Lead air smoothly from a 120 mm hole in sheet metal into a radial impeller turning at 2,400 rpm.

Take the inner face of the sheet as datum. The impeller's eye is 118 mm in bore, coaxial with the hole, and its edge stands 10 mm from the sheet at one fan and 10.5 mm at the other. One piece must serve both. Air that leaks back round the eye is lost, so the ring should enter it. At one fan the ring is mounted on a removable cover that can sit 0.7 mm off centre, and it must never touch; keep at least 1 mm more for the fan's own play.

Four 2.9 mm screws on a 110 mm square pass through the ring and the sheet into a guard outside. They leave at most 2 mm for this part's thickness there. Yearly need: 4,000.

Clearance settles the throat. With a 109 mm bore and a 2 mm wall, the nozzle is 113 mm outside at its tip and, with its draft, 113.2 mm at the eye's edge, which leaves 2.4 mm all round in the 118 mm eye. Take off 0.7 mm for the cover and 0.6 mm for play in the 3.5 mm screw holes of ring and sheet, and 1.1 mm is left.

The nozzle reaches 14 mm from the sheet, so it enters the eye by 4 mm at one fan and 3.5 mm at the other. A 5 mm radius at the mouth opens it to nearly the full 120 mm of the hole, so no edge stands in the stream.

The flange is 132 mm square and 2 mm thick, the most that the screws allow. The piece is moulded in ABS V0. It is parted at the flange, and the core that forms the bell mouth draws straight out.

The part in OpenSCAD (millimetres):

```openscad
// Inlet ring.

$fn = 192;

INLET_D = 120;
GUARD_SCREWS = 110;
FLANGE = 132;
FLANGE_T = 2;
BELL_H = 14;
THROAT_D = 109;
CLEAR = 3.5;

CORNER_R = 10;
TAPER = 2;
eps = 0.01;

r = THROAT_D / 2;

// Arc of the given radius that rounds corner p between its neighbours a and b
function fillet(a, p, b, radius, steps = 24) =
    let (
        u = (a - p) / norm(a - p),
        v = (b - p) / norm(b - p),
        half = acos(u * v) / 2,
        c = p + (u + v) / norm(u + v) * radius / sin(half),
        s = p + u * radius / tan(half) - c,
        e = p + v * radius / tan(half) - c,
        start = atan2(s[1], s[0]),
        turn = atan2(e[1], e[0]) - start,
        sweep = turn > 180 ? turn - 360 : turn < -180 ? turn + 360 : turn
    )
    [for (i = [0 : steps])
        c + radius * [cos(start + sweep * i / steps), sin(start + sweep * i / steps)]];

module flange() {
    difference() {
        hull()
            for (x = [-1, 1], y = [-1, 1])
                translate([x, y, 0] * (FLANGE / 2 - CORNER_R))
                    cylinder(r1 = CORNER_R, r2 = CORNER_R - FLANGE_T * tan(TAPER), h = FLANGE_T);
        translate([0, 0, -eps])
            cylinder(r = INLET_D / 2 + 2, h = FLANGE_T + 2 * eps);
    }
}

module bell() {
    rotate_extrude()
        polygon(concat(
            fillet([r, BELL_H], [r + 0.3, 0], [r + 9, 0], 5),
            [[r + 9, 0], [r + 9, FLANGE_T]],
            fillet([r + 9, FLANGE_T], [r + 2.3, FLANGE_T], [r + 2, BELL_H], 3),
            [[r + 2, BELL_H], [r, BELL_H]]
        ));
}

difference() {
    union() {
        flange();
        bell();
    }
    for (x = [-1, 1], y = [-1, 1])
        translate([x * GUARD_SCREWS / 2, y * GUARD_SCREWS / 2, -eps])
            cylinder(d = CLEAR, h = FLANGE_T + 2 * eps);
}
```
